- Job: keeps an upright lamp board from folding back at its foot. Two ribs share the work.
- Board: a folded tray of 2 mm steel, 290 mm high, open at the back.
- Datum: where its front face meets the underside of its foot; depth runs back, height up.
- Faces to join: the panel's back at depth 2, the foot's top at height 2 (the foot ends at depth 60), the top rim's underside at height 288 (the rim ends at depth 20). Inside bend radius 2 mm.
- The foot is bolted down at depth 30, 20 mm to each side of the rib, with nuts 14.2 mm across.
- A rear cover's roof falls from the top rim at 20 degrees.
- Load: 100 N backwards on the board's top edge, 50 N for each rib.
- Outdoors; 800 a year.

The load bends the board most at its foot and hardly at all at its top, so the rib is deep below and slim above. It is a flat piece of 3 mm S235, laser-cut, welded in and coated with the board.

At the foot it runs the full 60 mm back. From there its edge slopes in to 18 mm of depth at a height of 140 mm and goes straight up to the rim, inside the rim's 20 mm and clear of the sloping roof. The weakest section is at that knee, 16 mm deep: 50 N x 150 mm over 128 mm³ gives 59 MPa, even if the board itself helps with nothing.

The two front corners are cut off by 4 mm to clear the bends, so the rib seats on flat faces. At 3 mm thick it leaves 11 mm to each nut.

The part in CadQuery (millimetres):

```python
"""Board rib, drawn lying flat: from the brief's datum x is depth and y is height; z is the rib's thickness."""

import cadquery as cq

BOARD_H = 290
BOARD_T = 2
BOARD_RIM = 20
BOARD_FOOT = 60
RIB_KNEE = 140
PLATE = 3

# Stands behind the lamp board between two of its studs, from the foot to the top rim; its corners clear the bends
t, c, top = BOARD_T, 2 * BOARD_T, BOARD_H - BOARD_T
result = (
    cq.Workplane("XY")
    .polyline([
        (t + c, t),
        (BOARD_FOOT, t),
        (BOARD_FOOT, t + 2 * c),
        (BOARD_RIM - 2, RIB_KNEE),
        (BOARD_RIM - 2, top),
        (t + c, top),
        (t, top - c),
        (t, t + c),
    ])
    .close()
    .extrude(PLATE)
)
```
